We need a non-return flap for the drain in a pool robot's rear wall. While the pump sucks, it must cover the drain. When the pump reverses, or the robot is lifted full of water, it must swing well clear.

The wall is 3 mm thick. Take the line of four 4 mm fixing holes as datum; they lie 8 and 24 mm above and below the middle. Eight windows, each 16 wide and 27.5 high, stand in two rows between 6 and 82 mm from that line and reach 29 mm above and below the middle. A hood outside leaves 65 mm of height at the wall, narrowing 0.6° a side. Inside, it runs along the wall from 5 mm short of the hole line to 88.5 mm past it. Its back is about 6 mm off the wall at the hole line and slopes away at nearly 20°. Reversed, the pump gives about 0.8 kPa. Chlorinated water, 50,000 a year.

The flap has to seal by suction and open at 0.8 kPa, which on 35 cm² of windows is 2.8 N. A sheet of EPDM that bends does both without a pivot, and EPDM stands chlorinated water. At 1.5 mm thick it bends easily under that force. Bent by 18°, its free end stands 25 mm off the wall and still clears the hood's back.

The sheet runs 86 mm from the hole line and is 63 mm high. It laps the windows by 4 mm at the free end and 2.5 mm above and below, and still clears the hood.

Four plugs are moulded on. Each has a 3.9 mm shank for the 4 mm hole and a 5 mm barb behind the 3 mm wall, with a tapered tip to start it. No screws are needed. The piece is pressed in one mould, and its barbs strip out because the rubber gives.

The model, in CadQuery:

```python
"""Drain flap. Suction holds it shut; the reversed pump, or the water in a lifted robot, pushes it open. z = 0 lies on the chassis, plugs up."""

import cadquery as cq

TUB_WALL = 3
PLUG_HOLE = 4
FLAP_LENGTH = 86
FLAP_HALF = 31.5
DRAIN_PLUGS = (-24, -8, 8, 24)


def barbed_plug(grip):
    """A rubber plug that is pushed through a hole in a wall of that thickness."""
    r = PLUG_HOLE / 2
    return (
        cq.Workplane("XZ")
        .polyline([(0, -0.5), (r - 0.05, -0.5), (r - 0.05, grip + 0.05), (r + 0.5, grip + 0.05), (r + 0.5, grip + 0.6), (r - 1, grip + 4), (0, grip + 4)])
        .close()
        .revolve(360, (0, 0), (0, 1))
    )


flap = (
    cq.Workplane("XY")
    .box(FLAP_LENGTH + 4.5, 2 * FLAP_HALF, 1.5, centered=(False, True, False))
    .translate((-4.5, 0, -1.5))
    .edges("|Z")
    .fillet(3)
)
for y in DRAIN_PLUGS:
    flap = flap.union(barbed_plug(TUB_WALL).translate((0, y, 0)))

result = flap
```
